Background: a drone's motor turns its propeller directly. The rotating bell sits on a short shaft, which runs in two ball bearings.

Requirements, with depths from the bell's top face:
- Bell: bore 6.00 mm, 7 mm long, chamfered 0.3 mm at the top. Shaft and bell must not part.
- Bearings: type 686, 6 mm bore, at 7 to 12 mm and 16 to 21 mm. Their inner rings go on with a light push.
- Lift of 39 N, plus up to 15 N of bearing preload, must pass into the lower face of the lower inner ring, without touching the outer ring.
- The housing's floor lies at 24 mm.
- Above the top face, the propeller hub has a centring recess 7.05 mm across and 2 mm deep.
- 5,900 rpm; damp air, as the motor is open to rain.
- Yearly need: 12,000.

Damp air and bearing seats call for a stainless steel that hardens, so the shaft is 420: turned, hardened to 50 HRC, then ground on its seats.

It is 6 mm for the bearings and 6.03 mm for the 6 mm under the top face, where the bell is pressed on. The bell cannot climb off, because a 7 mm head lies on it. The same head, 1.5 mm high, centres the propeller hub with 0.05 mm of play.

Only 3 mm remain below the lower bearing. A 0.5 mm shim, which touches the inner ring alone, and a 0.7 mm circlip fit there. The groove is 5.7 mm across and 0.8 mm wide. Its wall carries 54 N on π/4 × (6² − 5.7²) = 2.8 mm², about 20 MPa. The shaft ends 1.3 mm below the groove, 0.5 mm clear of the floor.

The part in FreeCAD (millimetres):

```python
"""Motor shaft."""

import FreeCAD as App
import Part
from FreeCAD import Vector

POD_TOP = 11
POST_H = 14
SHAFT_D = 6
CLIP_T = 0.7
CLIP_SHIM_T = 0.5
BELL_TOP = 32
SHAFT_HEAD_D, SHAFT_HEAD_T, SHAFT_PRESS, CLIP_GROOVE_D, CLIP_GROOVE_W = 7, 1.5, 0.03, 5.7, 0.8


def oblong(x0, x1, y0, y1):
    return [(x0, y0), (x1, y0), (x1, y1), (x0, y1)]


def turned(profile):
    """A body of revolution about Z, from its (radius, z) outline."""
    points = [Vector(r, 0, z) for r, z in profile]
    face = Part.Face(Part.makePolygon(points + points[:1]))
    return face.revolve(Vector(0, 0, 0), Vector(0, 0, 1), 360)


BELL_FOOT = POD_TOP + POST_H - BELL_TOP  # where it bears on the upper bearing's inner ring
CLIP_Z = POD_TOP - CLIP_SHIM_T - BELL_TOP  # the circlip's top, from the bell's
CLIP_SEAT = CLIP_Z - CLIP_T  # the wall of its groove on which lift and preload hold it
SHAFT_PROFILE = [(SHAFT_D / 2 - 0.3, CLIP_Z - 2), (SHAFT_D / 2, CLIP_Z - 1.7), (SHAFT_D / 2, BELL_FOOT + 0.5), ((SHAFT_D + SHAFT_PRESS) / 2, BELL_FOOT + 1), ((SHAFT_D + SHAFT_PRESS) / 2, 0),
                 (SHAFT_HEAD_D / 2, 0), (SHAFT_HEAD_D / 2, SHAFT_HEAD_T - 0.3), (SHAFT_HEAD_D / 2 - 0.3, SHAFT_HEAD_T)]

shaft = turned([(0, CLIP_Z - 2), *SHAFT_PROFILE, (0, SHAFT_HEAD_T)])
shaft = shaft.cut(turned(oblong(CLIP_GROOVE_D / 2, SHAFT_D, CLIP_SEAT, CLIP_SEAT + CLIP_GROOVE_W)))  # for a DIN 471 ring

result = shaft
Part.show(result)
```
